Four of these hold the inner cover of an electrical enclosure, two on the bottom wall and two on the roof. For the bottom, measured from the wall's outer face and the box's front plane:

- The wall is 0.76 mm steel. At the front it has an upstanding lip whose rear face is 16.8 back and whose edge is 21 high.
- The cover's edge is a sloping sheet. Its M4 x 8 screw sits 23.6 back and 26.7 up, on a seat that rises 30 degrees from the wall toward the back.
- The screw is driven square to that seat, with up to 100 N of push.
- The cover comes off for every wiring job, so the thread must last.
- The wall itself can't be given tabs.
- 40,000 a year; indoors.

I bend one strip, 15 mm wide, into three legs. A foot lies on the wall and runs back to 24 mm behind the lip, an upright stands against the lip, and a 14 mm leg slopes back at 30 degrees to carry the screw. One spot weld on the wall and one on the lip hold it in two directions.

The screwdriver decides the thickness. Its push also leans the upright back off the lip, so the lever grows from 7.5 mm at the bend to about 9 mm at the lip's weld. There 100 N gives 100 x 9 / (15 x 1.5² / 6) = 160 MPa in 1.5 mm DC01. That is still where the softest sheet can begin to yield, so it must be tested. In 1.21 mm it would be about 250 MPa; soft sheet yields before that, and the tab could bend for good. In 0.76 mm it would exceed 600 MPa.

The M4 thread is in a drawn collar 1.3 deep below the sheet. That makes 2.8 mm of thread, four turns. Piercing, collar, tapping and bends are all done in a progressive die, which 40,000 a year justify. The tab is coated with the body, its thread masked.

The part in OpenSCAD (millimetres):

```openscad
// Cover tab.

$fn = 96;

T = 0.76;
MID = T / 2;
RIM = 14;
RECESS = 16;
LIP = 7;
SLOPE = 30;
TAB_W = 15;
TAB_LENGTH = 15;
TAB_ROOT = RIM + LIP + 1.1;
TAB_T = 1.5;  // against the screwdriver's push
TAB_FOOT = 24;
SCREW_ALONG = 8.5;
SCREW_D = 4;
COLLAR_H = 1.3;  // round the tapped hole, below the sheet
eps = 0.01;

// Depth and height of a point up the tabs' slope, or off it toward the door; their faces lie MID off.
function on_slope(along, off = 0) =
    [RECESS + MID + along * cos(SLOPE) - off * sin(SLOPE),
     TAB_ROOT + along * sin(SLOPE) + off * cos(SLOPE)];

TAB_TIP = on_slope(TAB_LENGTH, MID - TAB_T / 2);
TAB_Y = RECESS + T + TAB_T / 2;
TAB_LINE = [
    TAB_TIP,
    [TAB_Y, TAB_TIP[1] - (TAB_TIP[0] - TAB_Y) * tan(SLOPE)],
    [TAB_Y, T + TAB_T / 2],
    [RECESS + T + TAB_FOOT, T + TAB_T / 2]
];

function polar(r, a) = r * [cos(a), sin(a)];

// One face of a bent sheet, off to the right of its middle line; the line's bends all turn left.
function sheet_face(line, r, off, steps = 24) =
    let (
        last = len(line) - 1,
        heading = [for (i = [0 : last - 1])
            let (d = line[i + 1] - line[i]) atan2(d[1], d[0])]
    )
    concat(
        [line[0] + polar(off, heading[0] - 90)],
        [for (i = [1 : last - 1])
            let (
                a = heading[i - 1],
                turn = heading[i] - a,
                centre = line[i] + polar(r / cos(turn / 2), a + turn / 2 + 90)
            )
            for (k = [0 : steps]) centre + polar(r + off, a - 90 + turn * k / steps)],
        [line[last] + polar(off, heading[last - 1] - 90)]
    );

// The section of a bent sheet about its middle line.
module sheet_section(line, t = T) {
    outer = sheet_face(line, 1.5 * t, t / 2);
    inner = sheet_face(line, 1.5 * t, -t / 2);
    polygon(concat(outer, [for (i = [len(inner) - 1 : -1 : 0]) inner[i]]));
}

module tab_seat(off) {
    translate(concat([0], on_slope(SCREW_ALONG, off)))
        rotate([SLOPE, 0, 0])
            children();
}

// Stands on the wall against its lip; a piece of its own, as the wall can't be given tabs
module tab() {
    difference() {
        union() {
            rotate([90, 0, 90])
                linear_extrude(TAB_W, center = true)
                    sheet_section(TAB_LINE, TAB_T);
            // The collar starts at the middle of the sheet
            tab_seat(MID)
                translate([0, 0, -TAB_T - COLLAR_H])
                    cylinder(d = SCREW_D + TAB_T, h = TAB_T / 2 + COLLAR_H);
        }
        tab_seat(MID)
            translate([0, 0, -TAB_T - COLLAR_H - eps])
                cylinder(d = SCREW_D, h = TAB_T + COLLAR_H + 2 * eps);
    }
}

tab();
```
